- Hinge pin between two plastic links of a robot track. 420,000 a year, so cents matter.
- Pushed in by hand tools from the track's outer side; must come out again for repair, but never by itself.
- Datum: the track's middle. The hinge is 37.8 mm wide, nine knuckles in all, each 3.6 mm thick.
- Five knuckles belong to one link: bores of 1.55 mm, but 1.6 mm in the two outermost, 3.5 mm long. The middle one narrows to 1.41 mm over 0.4 mm.
- Four belong to the other link, with 1.7 mm bores, and swing on the pin.
- The links' outer edges stand 0.6 mm beyond the knuckles; nothing may stick out past them.
- Pull: 38 N. Dry, dusty floors.

Strength doesn't set the diameter: 38 N over eight shear planes of 1.77 mm² is under 3 MPa. The bores do, and a 1.5 mm pin fits them.

The pin has to stay put in one link and turn in the other. A light knurl, 3.2 mm long under the head, grips the outermost knuckle so that the pin doesn't turn there. Its mean diameter is only 0.01 mm over the bore, to avoid cracking the plastic. A groove 1.3 mm in diameter at mid-length catches the narrow place in the middle knuckle, which keeps the pin from walking out but lets a firm push free it.

The head, 2.4 mm across and 0.5 mm high, stops the push and stays inside the links' edge. The far end stops 0.3 mm short of the last knuckle's face and tapers to 0.9 mm, to find its way through nine bores.

Wire of C10C is cold headed, knurl and groove are rolled, and the pin is zinc plated.

The model, in CadQuery:

```python
"""Track pin. z = 0 is the middle of the track; the head lies on the link's outboard knuckle, and the knurl grips it."""

import cadquery as cq

HINGE_HALF, HINGE_LEAD_IN = 18.9, 0.3
PIN_D, PIN_L, PIN_POINT_D, PIN_POINT_L = 1.5, 37.5, 0.9, 0.8
PIN_HEAD_D, PIN_HEAD_H = 2.4, 0.5  # stops the press, and keeps the pin from walking in
SEAT_BORE, KNURL_L = 1.6, 3.2
KNURL_D = SEAT_BORE + 0.01  # the knurl at its mean, too light to craze the knuckle; its crests stand 0.05 higher and bite in
GROOVE_D, GROOVE_L = 1.3, 0.74


def turned(profile):
    """A solid of revolution about z from points (radius, z)."""
    return cq.Workplane("XZ").polyline(profile).close().revolve(360, (0, 0), (0, 1))


PIN_PROFILE = [(0, HINGE_HALF - PIN_L), (PIN_POINT_D / 2, HINGE_HALF - PIN_L), (PIN_D / 2, HINGE_HALF - PIN_L + PIN_POINT_L),
               (PIN_D / 2, HINGE_HALF - KNURL_L - HINGE_LEAD_IN), (KNURL_D / 2, HINGE_HALF - KNURL_L), (KNURL_D / 2, HINGE_HALF), (PIN_HEAD_D / 2, HINGE_HALF),
               (PIN_HEAD_D / 2, HINGE_HALF + PIN_HEAD_H / 2), ((PIN_HEAD_D - PIN_HEAD_H) / 2, HINGE_HALF + PIN_HEAD_H), (0, HINGE_HALF + PIN_HEAD_H)]

groove = cq.Workplane("XY").circle(PIN_D).circle(GROOVE_D / 2).extrude(GROOVE_L / 2, both=True)

result = turned(PIN_PROFILE).cut(groove)
```
